- Takes the push of the wearer's little finger and turns it into the bending of an extra finger beside it.
- Datum: middle of the front glue face; y forward, z to the back of the hand, x away from the hand.
- Front: a mating half, 14 x 14 mm, with 1.75 mm dowels at x ±4, z 0.
- Rear hinge: 3 mm pin along x at y −18.5, z −2, fast in a tongue 7 mm wide that ends square 5.2 mm ahead of the pin. The swing is 85 degrees toward the palm. On both sides of the tongue its block has shoulders, 5 mm behind the pin.
- On the tongue, a drum of 9.3 mm radius, 3 mm wide, at x −1.9.
- Little finger: 18 mm thick, parallel to y, centred at x −31, z 0. It presses with up to 20 N toward the palm, some hundreds of times a day; 290 N mm are needed about the pin.
- A 0.6 mm tendon and a 1 mm elastic run through to the front, on either side of the middle. At the tongue's end the tendon lies at x −1.9, z about 5, and the elastic at x 1.9, z 3. At the glue face the mating half takes the tendon in a slot 1.6 mm wide at x −0.9, from z −2.3 to 1.3, and the elastic in a 2 mm hole at x 0.7, z 3.
- Quantity: ten a year, worn on skin.

290 N mm from 20 N needs an arm of 14.5 mm, so the ring sits at y −4. Its bore is 19.5 mm, 1.5 over the finger, and its outside 24 mm.

The stem is the weak place: 20 N on 24 mm is 480 N mm. An oval of 5.5 by 7.5 mm alone would see 16 MPa, and I allow printed PLA 15 for repeated load. A rib 4 mm wide on the palm side, running out in the ring's wall, brings it to about 6.8 MPa, or 14 if I double it for the sharp step into the segment.

I print the piece solid in PLA on its glue face. The layers then run along the stem and round the ring, at the price of supports under ring, stem and rib.

The fork has cheeks 2.9 mm thick, 13.4 mm over both, drilled in one pass to 3.2 mm so that they turn on the pin. A slot of 9.6 mm radius clears the drum by 0.3 mm.

The model, in build123d:

```python
"""Ring segment. Rear half of the first segment, in one with the stem and the ring.

The solid's origin is the middle of the glue face. The y values among the constants count from a plane 33 mm behind it (FIRST_SEAM).
"""

from collections import namedtuple
from math import radians, tan
from build123d import *

FAR = 40  # reach of cuts that run right through
Hinge = namedtuple("Hinge", "y z tongue tongue_reach cheek_reach top width swing boss head head_height")
KNUCKLE = Hinge(14.5, -2, 7, 5.2, 4.7, 7, 13.4, 85, 7, 5, 1)  # the low pin leaves room for the drum
MIDDLE = Hinge(44.5, 0, 6.8, 3.7, 6, 6.9, 13.8, 90, 6.6, 3.6, 0.6)
PLAY = 0.3  # round and beside each tongue
EDGE = 0.3  # chamfer of seams, mouths and forks
SEAT_HOLE_D = 2.9
DOWEL_HOLE_D = 2
DOWEL_DEPTH = 2.8
KNUCKLE_RUNNING_D = 3.2
CORD_ARM = 3
CHANNEL_D = 2
CORD_SHIFT = 1.9  # at the knuckle the tendon lies so far toward the hand and the elastic so far from it, so that they cross without touching
TENDON_WAY_WIDTH = 1.6
DRUM_RIM = 9.3
DRUM_WIDTH = 3
DRUM_PLAY = 0.4
FIRST_ROOF, FIRST_FLOOR = (6, -1.4), (4, -5.9)  # of the tendon's way through the first segment, at the knuckle's web and at the middle hinge's
FIRST_SEAM = 33
MIDDLE_SEAM = 55
CAP_SEAM = 76.5
FIRST_WAIST = (FIRST_SEAM, 14, 14, 4.6)
FIRST_REAR_SKIN = [(9, 12, 13.6, 4), (KNUCKLE.y, KNUCKLE.width, 13.9, 4.2), (22, 13.8, 14, 4.5), FIRST_WAIST]
CROWN_CUT = 0.35  # the back is a flat that cuts so deep into the rounded section, and leaves a crease along each side
DOWEL_PITCH = {0: 8, FIRST_SEAM: 8, MIDDLE_SEAM: 6, CAP_SEAM: 5.2}
RING_X, RING_Y, RING_D, RING_BORE, RING_BAND, RING_EDGE = -31, 29, 24, 19.5, 6.5, 0.6
RING_SEAM_D, RING_SEAM_HEIGHT = 1.6, 0.3  # low ridge across its crown
STEM_D = 5.5
STEM_HEIGHT = 7.5  # oval, deeper the way that the little finger presses
RIB_WIDTH, RIB_DEPTH, RIB_FALL, RIB_EDGE = 4, 5.5, 11, 1  # under the stem: depth on the digit's centre line, and degrees that it falls toward the ring
FORWARD, BACKWARD = 1, -1


def skin(rows, seam, crown=CROWN_CUT):
    """The cross-sections of one piece."""
    sections = []
    for y, width, height, corner in rows:
        with BuildSketch(Plane.XZ.offset(seam - y)) as section:
            with Locations((0, crown / 2)):
                RectangleRounded(width, height + crown, corner)
            if crown:
                split(bisect_by=Plane.XZ.offset(-height / 2))
        sections.append(section.sketch.face())
    return sections


def seam_rim(part):
    """The edges round the glue face."""
    return part.faces().filter_by(Plane.XZ).sort_by(lambda face: abs(face.center().Y))[0].outer_wire().edges()


def side_plane(hinge, seam, way):
    """The middle plane at a pin: x runs to the end of the ear and y to the back of the hand."""
    return Plane((0, hinge.y - seam, hinge.z), x_dir=(0, way, 0), z_dir=(way, 0, 0))


def on_ear(radius, angle, along=0):
    """A point on the ear's round, turned toward the palm by angle and moved along the tangent there."""
    return Vector(radius, -along).rotate(Axis.Z, -angle)


def mitre(hinge, reach):
    """The two ends of the palm-side bevel that lets the bodies fold."""
    slope = tan(radians(90 - hinge.swing / 2))
    start = Vector(-reach, -hinge.cheek_reach * slope)
    return start, start + Vector(-hinge.top, -hinge.top * slope)


def cheek_profile(hinge, plane):
    """A fork from the side: square on the back, round and bevelled toward the palm."""
    reach = hinge.cheek_reach
    start, end = mitre(hinge, reach)
    with BuildSketch(plane) as profile:
        with BuildLine():
            CenterArc((0, 0), reach, 0, -hinge.swing)
            Polyline(on_ear(reach, hinge.swing), start, end, (-FAR, end.Y), (-FAR, FAR), (reach, FAR), (reach, 0))
        make_face()
    return profile.sketch


def gap_profile(hinge, seam, way):
    """The gap of a fork seen from the back, flared at its mouth."""
    half, pin = hinge.tongue / 2 + PLAY, hinge.y - seam
    side = [(half, -hinge.tongue_reach), (half, hinge.cheek_reach - EDGE), (half + 2 * EDGE, hinge.cheek_reach + EDGE)]
    with BuildSketch() as profile:
        Polygon(*[(way * x, pin + way * y) for x, y in side], *[(-way * x, pin + way * y) for x, y in side[::-1]], align=None)
    return profile.sketch


def cheek_faces(hinge, seam):
    return [Plane((side * hinge.width / 2, hinge.y - seam, hinge.z), z_dir=(side, 0, 0)) for side in (-1, 1)]


def cheek_bore(hinge):
    return KNUCKLE_RUNNING_D if hinge is KNUCKLE else SEAT_HOLE_D


def cut_fork(hinge, seam, way):
    extrude(cheek_profile(hinge, side_plane(hinge, seam, way)), FAR, both=True, mode=Mode.INTERSECT)
    extrude(gap_profile(hinge, seam, way), FAR, both=True, mode=Mode.SUBTRACT)
    with Locations(*cheek_faces(hinge, seam)):
        CounterSinkHole(cheek_bore(hinge) / 2, cheek_bore(hinge) / 2 + EDGE, hinge.width / 2, 90)


def seam_plane(way):
    """The glue face of a piece whose body lies that way."""
    return Plane((0, 0, 0), x_dir=(1, 0, 0), z_dir=(0, -way, 0))


def cut_dowel_holes(seam, way):
    with Locations(seam_plane(way)), GridLocations(DOWEL_PITCH[seam], 0, 2, 1):
        CounterSinkHole(DOWEL_HOLE_D / 2, DOWEL_HOLE_D / 2 + EDGE, DOWEL_DEPTH, 90)


def web(hinge, way):
    """The floor of the fork, behind or ahead of a pin."""
    return hinge.y + way * hinge.tongue_reach


FIRST_WEBS = (web(KNUCKLE, FORWARD), web(MIDDLE, BACKWARD))


def cut_first_ways():
    """Both cords run straight through the first segment, back to its middle plane; the tendon touches nothing there, and its way fans out to let it swing."""
    rear, front = FIRST_WEBS
    slant = Vector(CORD_SHIFT, MIDDLE.y - rear, 0).normalized()
    with BuildSketch(Plane((-CORD_SHIFT, rear - FIRST_SEAM, 0), x_dir=slant, z_dir=slant.cross(Vector(0, 0, 1)))) as fan:
        length = front - rear
        Polygon((0, FIRST_FLOOR[0]), (length, FIRST_FLOOR[1]), (length + 1, FIRST_FLOOR[1]), (length + 1, FIRST_ROOF[1]), (length, FIRST_ROOF[1]), (0, FIRST_ROOF[0]), align=None)
    extrude(fan.sketch, TENDON_WAY_WIDTH / 2, both=True, mode=Mode.SUBTRACT)
    with Locations(Plane((0, front - FIRST_SEAM, CORD_ARM), z_dir=(-CORD_SHIFT, length, 0))):
        Cylinder(CHANNEL_D / 2, 2 * (length + 1), mode=Mode.SUBTRACT)


def stem_rib():
    """On the palm side of the stem. It runs out in the ring's wall, and props the arc that the little finger presses on."""
    with BuildPart() as rib:
        with BuildSketch(Plane.XZ.offset(FIRST_SEAM - RING_Y)):
            Polygon((0, 0), (RING_X, 0), (RING_X, RING_X * tan(radians(RIB_FALL)) - RIB_DEPTH), (0, -RIB_DEPTH), align=None)
        extrude(amount=RIB_WIDTH / 2, both=True)
        fillet(rib.edges().group_by(SortBy.LENGTH)[-1], RIB_EDGE)
        with Locations(Plane.XZ.shift_origin((RING_X, 0, 0))):
            Hole((RING_D + RING_BORE) / 4)
    return rib.part


with BuildPart() as half:
    loft(skin(FIRST_REAR_SKIN, FIRST_SEAM))
    chamfer(seam_rim(half), EDGE)
    cut_fork(KNUCKLE, FIRST_SEAM, BACKWARD)
    with BuildSketch(Plane.XY):
        with Locations((RING_X + (RING_D + RING_BORE) / 4, RING_Y - FIRST_SEAM)):
            RectangleRounded((RING_D - RING_BORE) / 2, RING_BAND, RING_EDGE)
    revolve(axis=Axis((RING_X, 0, 0), (0, 1, 0)))
    with BuildSketch(Plane.XZ.offset(FIRST_SEAM - RING_Y)):
        with Locations((RING_X, (RING_D - RING_SEAM_D) / 2 + RING_SEAM_HEIGHT)):
            Circle(RING_SEAM_D / 2)
    extrude(amount=RING_BAND / 2 - RING_EDGE - EDGE / 3, both=True)
    with BuildSketch(Plane.YZ):
        with Locations((RING_Y - FIRST_SEAM, 0)):
            Ellipse(STEM_D / 2, STEM_HEIGHT / 2)
    extrude(amount=RING_X + (RING_D + RING_BORE) / 4)
    add(stem_rib())
    with Locations(side_plane(KNUCKLE, FIRST_SEAM, FORWARD).offset(-CORD_SHIFT)):  # the drum's slot
        Cylinder(DRUM_RIM + PLAY, DRUM_WIDTH + 2 * DRUM_PLAY, mode=Mode.SUBTRACT)
    cut_first_ways()
    cut_dowel_holes(FIRST_SEAM, BACKWARD)

result = half.part
```
